A robot's forearm starts at the elbow joint and must leave it at a right angle, through a hollow bend. Take the middle of the joint's seam as the datum, with z along the joint's axis toward the joint. There a turning flange enters with a spigot of 104.9 mm, 10 mm long, held by ten radial M4 screws 5.3 mm from the seam. The forearm's collar seats at x = 92, z = −60, and looks along x; its spigot is 65.9 mm across and 7.5 mm long, with eight radial M3 screws 4.1 mm from the seam. In each circle of screws one stands 6° out of step, so that the parts go together one way only. The rims are 115 and 74 mm across. A stretched rubber ring grips the last 10.3 mm of the larger rim and 7.8 mm of the smaller; it covers the screws and shuts the seam. The joint turns the bend with up to 150 N m, wires with plugs run through it, and it gets splashed and wiped. Twenty are needed a year.

A hollow bend that narrows from 115 to 74 mm within 92 mm can't be made from tube, and milling it from solid would leave the inside out of reach. Twenty a year suit sand casting in A356, from one pattern and one core. The core runs out through both openings, which hold it in the mould.

The wall is 4.5 mm in the bend. Strength doesn't ask for that much: 150 N m at the smaller socket gives 150,000 / 14,600 = 10 MPa, and about 14 MPa where the screw holes weaken it. The outside narrows smoothly from one rim to the other, so the metal meets no sudden step.

Only the sockets are machined. They are bored to 105 and 66 mm, 0.5 mm deeper than the spigots are long, so that both neighbours seat on the faces. The screw holes are countersunk, which keeps the heads under the surface, so that the rubber rings lie flat over them. For these rings the rims run straight for 10.5 and 8 mm. Paint covers the rest.

CAD program (CadQuery, mm):

```python
"""Elbow."""

import cadquery as cq

CLEARANCE = {2: 2.4, 2.9: 3.3, 3: 3.4, 4: 4.5, 4.2: 4.6, 5: 5.5, 6: 6.6, 8: 8.5}
SUNK_HEAD = 2.24  # ISO 10642: head over thread diameter
SUNK = 0.25  # a countersunk head lies this far under the face
LEAD_IN = 0.4  # chamfer on spigots, seats and bores
WRIST_OFFSET = 109.2
LARGE = dict(branch_x=74.5, collar=57.5, ring=10.5, spigot=52.5, screw=4, seam_screws=10, setback=5.3)
SMALL = dict(branch_z=44, branch_x=50.7, collar=37, ring=8, spigot=33, screw=3, seam_screws=8, setback=4.1)
SEAM_KEY = 6  # one screw of each seam stands so many degrees out of step, so that the seam goes together one way only
ELBOW_DROP = LARGE["branch_x"] + SMALL["branch_z"] + SMALL["branch_x"] - WRIST_OFFSET  # forearm axis beyond the elbow seam
ELBOW_X, ELBOW_WALL = 92, 4.5
ELBOW_SECTIONS = [((58, -16), (-54, -48)), ((61, -20), (-25, -88)), ((66, -22), (25, -99)), ((74, -23), (60, -98))]  # inner and outer point of each circle


def seam_angles(m):
    count = m["seam_screws"]
    first, *others = [(180 + 360 * k) / count for k in range(count)]
    return [first + SEAM_KEY, *others]


def socket_holes(m):
    """Countersunk holes round a socket that lies below its seam."""
    collar, r = m["collar"], CLEARANCE[m["screw"]] / 2
    depth = collar - m["spigot"] + 1.5
    sink = (SUNK_HEAD * m["screw"] + 2 * SUNK) / 2
    hole = (
        cq.Workplane("XZ", origin=(0, 0, -m["setback"]))
        .polyline([
            (collar + 0.3, 0),
            (collar + 0.3, sink + 0.3),
            (collar - (sink - r), r),
            (collar - depth, r),
            (collar - depth - 0.6 * r, 0),
        ])
        .close()
        .revolve(360, (0, 0), (1, 0))
    )
    return [hole.rotate((0, 0, 0), (0, 0, 1), a).val() for a in seam_angles(m)]


def socket_cut(m):
    """What is bored out of a cast socket."""
    ring, spigot = m["ring"], m["spigot"]
    return (
        cq.Workplane("XZ")
        .polyline([(0, -ring), (spigot, -ring), (spigot, -LEAD_IN), (spigot + LEAD_IN, 0), (0, 0)])
        .close()
        .revolve(360, (0, 0), (0, 1))
        .val()
    )


def elbow_body(wall=0.0, past=0.0):
    """The bend from the elbow's socket to the forearm's; with a wall, its core. It runs past both seams by that much."""
    if wall:
        big, small = LARGE["spigot"] - 1.5, SMALL["spigot"] - 1.5
    else:
        big, small = LARGE["collar"], SMALL["collar"]
    start = (0, 0, -LARGE["ring"])
    end = (ELBOW_X - SMALL["ring"], 0, -ELBOW_DROP)
    rings = [(cq.Vector(*start), cq.Vector(1, 0, 0), big)]
    for (x0, z0), (x1, z1) in ELBOW_SECTIONS:
        inner, outer = cq.Vector(x0, 0, z0), cq.Vector(x1, 0, z1)
        across = inner - outer
        rings.append(((inner + outer) * 0.5, across.normalized(), across.Length / 2 - wall))
    rings.append((cq.Vector(*end), cq.Vector(0, 0, 1), small))
    wires = [
        cq.Workplane(cq.Plane(middle, inward, cq.Vector(0, 1, 0).cross(inward))).circle(r).val()
        for middle, inward, r in rings
    ]
    return (
        cq.Workplane(obj=cq.Solid.makeLoft(wires))
        .union(cq.Workplane("XY", origin=start).circle(big).extrude(LARGE["ring"] + past))
        .union(cq.Workplane("YZ", origin=end).circle(small).extrude(SMALL["ring"] + past))
    )


elbow_seam = cq.Location(cq.Vector(ELBOW_X, 0, -ELBOW_DROP), cq.Vector(0, 1, 0), 90)

elbow = elbow_body().cut(elbow_body(ELBOW_WALL, 5))
elbow = elbow.cut(cq.Workplane(obj=socket_cut(LARGE)))
elbow = elbow.cut(cq.Workplane(obj=socket_cut(SMALL).moved(elbow_seam)))
for hole in socket_holes(LARGE) + [h.moved(elbow_seam) for h in socket_holes(SMALL)]:
    elbow = elbow.cut(cq.Workplane(obj=hole))

result = elbow
```
